Each end of a stator stack needs a piece that keeps the winding off the iron and holds the coil ends in shape. Heights are from the stack's end.

- Stack: twelve teeth 10 mm wide, from 38.6 to 54 mm radius, with a 74 mm bore that must stay clear. Three 2.5 mm holes lie on a 114 mm circle, behind every fourth tooth.
- Slot paper stands 2.5 mm beyond the iron and needs backing.
- Each tooth takes 66 turns of 0.85 mm wire, piled 5.5 mm high. The winding needle needs a 3.2 mm lane between teeth.
- A connection carrier sits 9 mm up, with three 2.1 mm pins, 2.5 mm long, on a 112.5 mm circle at the same angles.
- 130 °C in service, and a hot resin bath before that.
- 24,000 a year.

The wire pulls hard as it is wound, and later the part lives at 130 °C. Glass-filled PPS stays stiff at both stages, and moulding gives all twelve arms in one shot.

The piece is a star. An arm as wide as the tooth lies on each one, 3 mm high, so it stands just above the paper's cuff and backs it. Its upper edges are rounded by 1 mm for the wire. Pockets underneath leave a wall of 1.6 mm, so the arms cool evenly.

Flanges 9 mm high hold the coil at both ends of the arm, since the wire reaches 8.5 mm. The inner ones are 16 mm wide, which leaves about 3.8 mm between neighbours for the needle, and they start at 37.2 mm radius, clear of the bore. Three pins locate the star in the stack. Posts above them have holes for the carrier's pins. The same piece fits both ends.

CAD program (build123d, mm):

```python
"""End insulator. A star that is pinned to the stack's end at z = 0. Its arms back the paper's cuffs and carry the wire round the teeth, and its flanges hold the coil ends."""

from math import cos, hypot, radians, sin, tan
from build123d import *

CORE_DRAFT = 2
LEAD_IN = 0.5
SLOTS = 12
TOOTH_W = 10
TOOTH_TIP_X = 38.6
TOOTH_ROOT_X = 54
STACK_MARK_D, STACK_MARK_CIRCLE, STACK_MARK_ANGLE = 2.5, 114, 30  # holes for the end insulators' pins
SLOT_SLOPE = tan(radians(180 / SLOTS))
INSULATOR_WALL, INSULATOR_CAP, INSULATOR_H, TIP_FLANGE_T, TIP_FLANGE_W = 1.6, 3, 9, 1.4, 16
POST_W, POST_CIRCLE, POST_PIN_D, POST_PIN_L = 4.5, 112.5, 2.1, 2.5
NEEDLE_LANE = 3.2


def polar(radius, angle):
    return radius * cos(radians(angle)), radius * sin(radians(angle))


def pattern(circle, count, first=0):
    """The places on a bolt circle."""
    return [polar(circle / 2, first + k * 360 / count) for k in range(count)]


def half_section(*corners):
    """A closed outline of (radius, z), to be revolved about Z. A corner with a third value is rounded by it."""
    with BuildSketch(Plane.XZ) as outline:
        with BuildLine():
            Polyline(*[corner[:2] for corner in corners], close=True)
        make_face()
        for r, z, rounding in [corner for corner in corners if len(corner) == 3]:
            fillet(outline.vertices().sort_by_distance((r, z, 0))[0], rounding)
    return outline.sketch


def drafted(sketch, start, end, angle, edge_r=0):
    """A sketch extruded from z = start to z = end, with its walls leaning in by the draft and its far edges rounded."""
    way = Vector(0, 0, 1 if end > start else -1)
    prisms = [Solid.extrude(Pos(0, 0, start) * face, (0, 0, end - start)) for face in sketch.faces()]
    prisms = [prism.draft(prism.faces().filter_by(Axis.Z, reverse=True), Plane((0, 0, start), z_dir=way), angle) for prism in prisms]
    return Part([prism.fillet(edge_r, prism.faces().sort_by(Axis((0, 0, 0), way))[-1].edges()) if edge_r else prism for prism in prisms])


def coil_half_width(x):
    """From the tooth's middle to the needle's lane."""
    return x * SLOT_SLOPE - NEEDLE_LANE / 2 * hypot(1, SLOT_SLOPE)


def arm_pockets():
    """They keep the wall of the end insulator's arms even."""
    with BuildSketch() as pockets:
        with PolarLocations((TOOTH_TIP_X + TOOTH_ROOT_X) / 2, SLOTS):
            RectangleRounded(TOOTH_ROOT_X - TOOTH_TIP_X, TOOTH_W - 2 * INSULATOR_WALL, 1)
    return drafted(pockets.sketch, 0, INSULATOR_CAP - INSULATOR_WALL, CORE_DRAFT)


def locating_pin():
    """Moulded on, from z = 0 down."""
    with BuildPart() as pin:
        revolve(half_section((0, 0), (POST_PIN_D / 2, 0), (POST_PIN_D / 2, LEAD_IN - POST_PIN_L), (POST_PIN_D / 2 - 0.3, -POST_PIN_L), (0, -POST_PIN_L)), Axis.Z)
    return pin.part


with BuildPart() as insulator:
    with BuildSketch(mode=Mode.PRIVATE) as flanges:
        with PolarLocations(TOOTH_TIP_X - TIP_FLANGE_T / 2, SLOTS):
            Rectangle(TIP_FLANGE_T, TIP_FLANGE_W)
        with PolarLocations(TOOTH_ROOT_X + INSULATOR_WALL / 2, SLOTS):
            Rectangle(INSULATOR_WALL, 2 * coil_half_width(TOOTH_ROOT_X))
        with PolarLocations(POST_CIRCLE / 2, 3, STACK_MARK_ANGLE):
            Rectangle(POST_W, POST_W)
    with BuildSketch():
        RegularPolygon(TOOTH_ROOT_X + INSULATOR_WALL, SLOTS, major_radius=False, rotation=180 / SLOTS)
        RegularPolygon(TOOTH_ROOT_X, SLOTS, major_radius=False, rotation=180 / SLOTS, mode=Mode.SUBTRACT)
        add(flanges.sketch)
    extrude(amount=INSULATOR_CAP)
    add(drafted(flanges.sketch, INSULATOR_CAP, INSULATOR_H, 0.5))
    with BuildPart(mode=Mode.PRIVATE) as arm:
        with BuildSketch(Plane.YZ.offset(TOOTH_TIP_X)) as section:
            Rectangle(TOOTH_W, INSULATOR_CAP, align=(Align.CENTER, Align.MIN))
            fillet(section.vertices().group_by(Axis.Y)[-1], 1)
        extrude(amount=TOOTH_ROOT_X - TOOTH_TIP_X)
    with PolarLocations(0, SLOTS):
        add(arm.part)
    add(arm_pockets(), mode=Mode.SUBTRACT)
    with PolarLocations(STACK_MARK_CIRCLE / 2, 3, STACK_MARK_ANGLE):
        add(locating_pin())
    with Locations(*[(x, y, INSULATOR_H) for x, y in pattern(POST_CIRCLE, 3, STACK_MARK_ANGLE)]):
        Hole(STACK_MARK_D / 2, POST_PIN_L + 0.5)

result = insulator.part
```
